To find the zero of a robot's tool axis, a gauge with a sprung pin drops into a notch on the rim of the rotating tool flange. Something has to hold that gauge; this is your part.

The datum is the gauge's axis, which stands radially over the notch. The notch's rim has a radius of 70 mm, and the gauge's seat must be 22 mm outside it. The gauge has an M8 thread and a 14 mm hexagon.

The only place to fasten to is a flat pad on the housing at radius 86 mm. It runs from about 47 to 72 mm behind the gauge and is 28 mm wide, with M5 threads at 47 and 60 mm. Between pad and gauge, the housing's end and a gearbox flange have a radius of 85 mm, and ahead of the gauge the turning tool flange has a radius of 80 mm. The pin's spring is light. Expect splashes. Quantity: 400 a year.

The pad lies at radius 86 mm and the gauge's seat at 86 + 6 = 92 mm. A flat strip 6 mm thick therefore sets the height by itself, without a bend or spacer. It passes 1 mm above the gearbox flange and 6 mm outside the tool flange.

The strip is 78 × 20 mm. It starts 69 mm behind the gauge, within the pad, and ends 9 mm ahead of it. Its width carries the gauge's 14 mm hexagon with metal to spare.

The M8 thread is tapped straight into the strip and has almost five turns, enough for a gauge that bears only a light spring. Two 5.5 mm holes take the M5 screws, which together keep the strip from turning once they are tight. They don't set its angle: with 0.25 mm of play to each side and only 13 mm between them, the gauge can stand 0.25 + 47 × 0.5 / 13 = 2.1 mm to either side, which at the notch's radius of 70 mm puts the zero out by 1.7°. So the tool flange is first held at its true zero, the strip is swung until the pin sits at the bottom of the notch, and only then are the screws tightened. This is done again whenever they have been loosened.

Laser-cut S235 suits a flat piece with three holes. It is tapped, tumbled and zinc-plated.

The part in build123d (millimetres):

```python
"""A6 gauge bracket."""

from typing import NamedTuple
from build123d import *

X, Y, Z = Vector(1, 0, 0), Vector(0, 1, 0), Vector(0, 0, 1)
CLEAR = {3: 3.4, 4: 4.5, 5: 5.5, 6: 6.6, 8: 9, 10: 11, 12: 13.5, 16: 17.5}
BRACKET_T = 6


def corners(x, y):
    return [(x, y), (-x, y), (-x, -y), (x, -y)]


def rounded_face(points):
    """A polygon of corners (x, y) or (x, y, radius)."""
    shape = Face(Wire.make_polygon([p[:2] for p in points]))
    for x, y, radius in (p for p in points if len(p) == 3):
        shape = shape.fillet_2d(radius, [shape.vertices().sort_by_distance((x, y, 0))[0]])
    return shape


def oblong(length, width, radius, x=0, y=0):
    return [(x + u, y + v, radius) for u, v in corners(length / 2, width / 2)]


A6_GAUGE_HOLES = [(-47, 0), (-60, 0)]


class Plate(NamedTuple):
    """An outline with holes (diameter, places), tapped holes and windows. With `leg`, the outline ends at x = 0, where the sheet turns up."""
    thickness: float
    outline: list
    holes: list = []
    taps: list = []
    windows: list = []
    leg: "Plate" = None

    @property
    def radius(self):
        return 1.5 * self.thickness

    @property
    def leg_plane(self):
        """The leg's outer face; its x runs on from the bend."""
        outer = self.radius + self.thickness
        return Plane((outer, 0, outer), Z, -X)


A6_GAUGE_BRACKET = Plate(BRACKET_T, oblong(78, 20, 4, -30), [(CLEAR[5], A6_GAUGE_HOLES)], [(8, [(0, 0)])])
sizes = A6_GAUGE_BRACKET

with BuildPart() as sheet:
    for flat, on in [(sizes, Plane.XY)] + [(sizes.leg, sizes.leg_plane)] * bool(sizes.leg):
        with BuildSketch(on):
            add(rounded_face(flat.outline))
            for d, places in flat.holes + flat.taps:
                with Locations(*places):
                    Circle(d / 2, mode=Mode.SUBTRACT)
            for window in flat.windows:
                add(rounded_face(window), mode=Mode.SUBTRACT)
        extrude(amount=sizes.thickness, dir=on.z_dir)
    if sizes.leg:
        edge = sheet.faces().filter_by(Plane.YZ).filter_by_position(Axis.X, -0.01, 0.01)
        revolve(edge, Axis((0, 0, sizes.radius + sizes.thickness), -Y), 90)

result = sheet.part
```
